At the foot of a lift mast's inner stage, this part joins the two rails and carries a lift cylinder between them. From the mast's middle, the rails' rear edges lie in one plane from x = 260 to 310 on each side; the cylinder stands 75 mm ahead of that plane on a bracket 90 mm wide, and presses down with up to 46 kN. Two chains pull up with about 10 kN each on lugs at x = ±263.5, welded to the back, where a stiffener 140 mm high and 470 mm long, centred between the rails, also closes the part into a box and takes the cylinder's twist; 200 masts are built a year, for indoor use.

Along the stiffener, which takes the twist, what remains is a beam between the rails, loaded in the middle. Half of 46 kN at 260 mm gives 6.0 kN m. A flat bar standing on edge, 20 x 160 mm, has a section modulus of 85,300 mm³, so bending gives at most 70 MPa.

The stiffener ends 25 mm short of each rail, and there the bar takes the twist alone. Half of 46 kN, 85 mm ahead of the bar's mid-thickness, is 1.96 kN m, which makes 100 MPa of shear in a 20 x 160 mm section. With 11 MPa from the load itself, that equals about 190 MPa in tension. S355 of this thickness yields at 345 MPa, so the bar holds.

The 160 mm height also leaves 10 mm above and below the stiffener for its welds.

S355 flat bar is sawn to 620 mm, which laps each rail by its full 50 mm. The chain lugs then sit almost on the rails and add little bending.

There are no holes or machined faces. Everything is welded on, so a plain sawn bar is enough.

The part in FreeCAD (millimetres):

```python
"""Foot cross. Carries the free-lift cylinder and hangs on the main chains."""

import FreeCAD as App
import Part
from FreeCAD import Vector

RAIL_H = 50
RAIL_GAP = 5
OUTER_X = 420
MIDDLE_X = OUTER_X - RAIL_H - RAIL_GAP
INNER_X = MIDDLE_X - RAIL_H - RAIL_GAP
CROSS_T = 20
FOOT_CROSS_H = 160

half = INNER_X
height = FOOT_CROSS_H

plate = Part.makeBox(2 * half, CROSS_T, height, Vector(-half, -CROSS_T, 0))

result = plate
Part.show(result)
```
